Wheelchair casters stand on a painted aluminium deck that is often wet and sandy, and they must not skid there. Design the grip surface. Take the deck's inner edge and the front edge of its wheel slot as datums. The casters come to rest 330 to 430 ahead of the slot and 32 to 88 from the inner edge, and roll there over the deck behind. Their tyres are 25 wide and one can carry 687 N. The free area runs from the slot to a pin head 506 ahead of it, and from the inner edge to a cord 168 away. There is a left and a right deck, mirror images, and we build 200 machines a year, so 400 pieces. Sun, salt water and a hose are daily business. Tooling money is short.

EPDM stands sun and salt water, and a flat back lets the mat be glued straight to the paint. It is 360 × 157.5 and 2 mm thick, which covers the casters' resting place and most of the way to it from the slot, and stays inside the pin and the cord.

For grip it has 16 × 7 round studs, 11 mm across and 2.5 high, at a pitch of 22.5. The gaps are 11.5 mm at the foot and 12.9 at the top, about half a tyre's width, so a caster always bears on rubber studs while sand and water have somewhere to go.

I have it pressed from a weighed charge. With one flat face the mould is a single engraved plate and a lid. The studs taper by 0.7 mm on the radius, so the mat peels out. The pattern is symmetrical, so one mould serves both decks.

The model, in build123d:

```python
"""Mat.

The origin is the middle of its underside, which lies 265 ahead of the slot's front edge and 82 from the deck's inner edge.
x runs along the deck and z points up.
"""

from build123d import *

MAT_STUDS = (16, 7)
MAT_PITCH = 22.5
MAT_T = 2
MAT_STUD = (11, 2.5)
STAND = (Align.CENTER, Align.CENTER, Align.MIN)

with BuildPart() as part:
    with BuildSketch():
        RectangleRounded(MAT_STUDS[0] * MAT_PITCH, MAT_STUDS[1] * MAT_PITCH, 2)
    extrude(amount=MAT_T)
    with Locations((0, 0, MAT_T)):
        with GridLocations(MAT_PITCH, MAT_PITCH, *MAT_STUDS):
            Cone(MAT_STUD[0] / 2, MAT_STUD[0] / 2 - 0.7, MAT_STUD[1], align=STAND)

result = part.part
```
